Inside each side frame of a step stool, just under the top step, a part must hold the step down, help pass up to 1,500 N to the frame and take the end of a cross rail whose joint sees 24 N·m in sway. The frame leans 4.5° inward; below the step's underside at mid-frame, its flush inner face has a 35 mm high rail with two 6 x 25 mm dowels, 64 mm apart and 17.5 mm down, between legs 98 mm apart at the top that spread by 12° each. The cross rail has two flat tenons, 18 x 8 x 19.5 mm, one 19 mm above the other and centred 21 mm down, the step has 16 mm deep pilots for 4 x 50 mm screws 54 mm either side of the middle and 7.4 mm in from the frame's inner face, and a swinging part passes 25 mm inside the frame and needs 5 mm of clearance; 40,000 a year, indoors.

The swinging part leaves 20 mm of thickness, and I use all of it. The bearer is laminated bamboo, 43 mm high and 160 mm long, so it laps about 27 mm onto each leg as well as the rail. That gives some 5,300 mm² of glue, and 1,500 N loads it to 0.28 MPa.

It is sawn from strip with its upper edge bevelled 4.5° to meet the step. Two mortises go right through for the cross rail. Lying flat, they offer the tenons' wide cheeks long grain. At 24 N·m one tenon pulls with 0.9 kN, or 2.3 MPa on 390 mm².

The screw holes are upright, 4.5 mm wide, with 10 mm counterbores that set the heads 34 mm below the step, so 16 mm of each screw bites. Dowel holes are 13 mm deep.

CAD program (CadQuery, mm):

```python
"""Bearer. Dowelled and glued inside a top rail and across both legs; it takes the cross rail and the screws of the top tread.

x runs along the bearer from its middle, y up the leaning frame from the bearer's lower edge, z outward from mid-thickness.
"""

from math import cos, radians, tan
import cadquery as cq

WIDTH = 455
HEIGHT = 490
STOCK_T = 20  # thickness of legs, rails and bearer
SPLAY = 4.5
RAIL_R = 2
TREAD_T = 20
TOP_H = 35
BEARER_L, BEARER_H = 160, 43
CROSS_H = 40
TENON_T, MORTISE_EXTRA = 8, 1
THROUGH_TENON = 19.5
TWIN_AT = 19
TWIN_W, TWIN_PITCH = 18, 19  # twin tenons lie flat, so that their cheeks meet the long grain of the bearer
DOWEL_HOLE, DOWEL_DEPTH = 6.1, 13
BEARER_DOWEL_PITCH = 64
SCREW_L = 50
SCREW_HEAD_D = 8
SCREW_BITE = 16
CLEARANCE_D = 4.5
COUNTERBORE_D = 10
TOP_SCREW_X, TOP_SCREW_Y = 54, 163
TOP_UNDER = HEIGHT - TREAD_T
FRAME_H = TOP_UNDER / cos(radians(SPLAY))
FOOT_Y = WIDTH / 2 - STOCK_T / 2 / cos(radians(SPLAY))
TOP_SCREWS = [(x * TOP_SCREW_X, -TOP_SCREW_Y) for x in (-1, 1)]
FRAME = cq.Location((0, -FOOT_Y, 0), (1, 0, 0), 90 - SPLAY)
BEARER_IN_FRAME = cq.Location((0, FRAME_H + STOCK_T * tan(radians(SPLAY)) - BEARER_H, -STOCK_T))

# heights of the joints in the bearer, from its lower edge
TWIN_Y = BEARER_H - (CROSS_H - TWIN_AT) / cos(radians(SPLAY)) + STOCK_T / 2 * tan(radians(SPLAY))
DOWEL_Y = BEARER_H - STOCK_T * tan(radians(SPLAY)) - TOP_H / 2


def strip(height):
    """Corners of a section whose upper edge lies level in the leaning frame."""
    half = STOCK_T / 2
    rise = half * tan(radians(SPLAY))
    return [(0, -half), (height + rise, -half), (height - rise, half), (0, half)]


def screw_hole(depth):
    """Clearance hole, countersink and counterbore for a screw that points up into a tread at z = 0."""
    head = SCREW_BITE - SCREW_L
    return (
        cq.Workplane("XZ")
        .polyline([
            (0, -depth),
            (COUNTERBORE_D / 2, -depth),
            (COUNTERBORE_D / 2, head - (COUNTERBORE_D - SCREW_HEAD_D) / 2),
            (CLEARANCE_D / 2, head + (SCREW_HEAD_D - CLEARANCE_D) / 2),
            (CLEARANCE_D / 2, 1),
            (0, 1),
        ])
        .close()
        .revolve(360, (0, 0, 0), (0, 1, 0))
    )


place = FRAME * BEARER_IN_FRAME

bar = (
    cq.Workplane("YZ")
    .polyline(strip(BEARER_H))
    .close()
    .extrude(BEARER_L / 2, both=True)
    .faces("<Y")
    .edges("|X")
    .fillet(RAIL_R)
)

mortises = (
    cq.Workplane("XY", origin=(0, TWIN_Y, -STOCK_T / 2))
    .rarray(1, TWIN_PITCH, 1, 2)
    .slot2D(TWIN_W, TENON_T)
    .extrude(THROUGH_TENON + MORTISE_EXTRA)
)

dowel_holes = (
    cq.Workplane("XY", origin=(0, DOWEL_Y, STOCK_T / 2))
    .pushPoints([(x * BEARER_DOWEL_PITCH / 2, 0) for x in (-1, 1)])
    .circle(DOWEL_HOLE / 2)
    .extrude(DOWEL_DEPTH, both=True)
)

bar = bar.cut(mortises).cut(dowel_holes)

for x, y in TOP_SCREWS:
    hole = screw_hole(SCREW_L).val().moved(place.inverse * cq.Location((x, y, TOP_UNDER)))
    bar = bar.cut(cq.Workplane(obj=hole))

result = bar
```
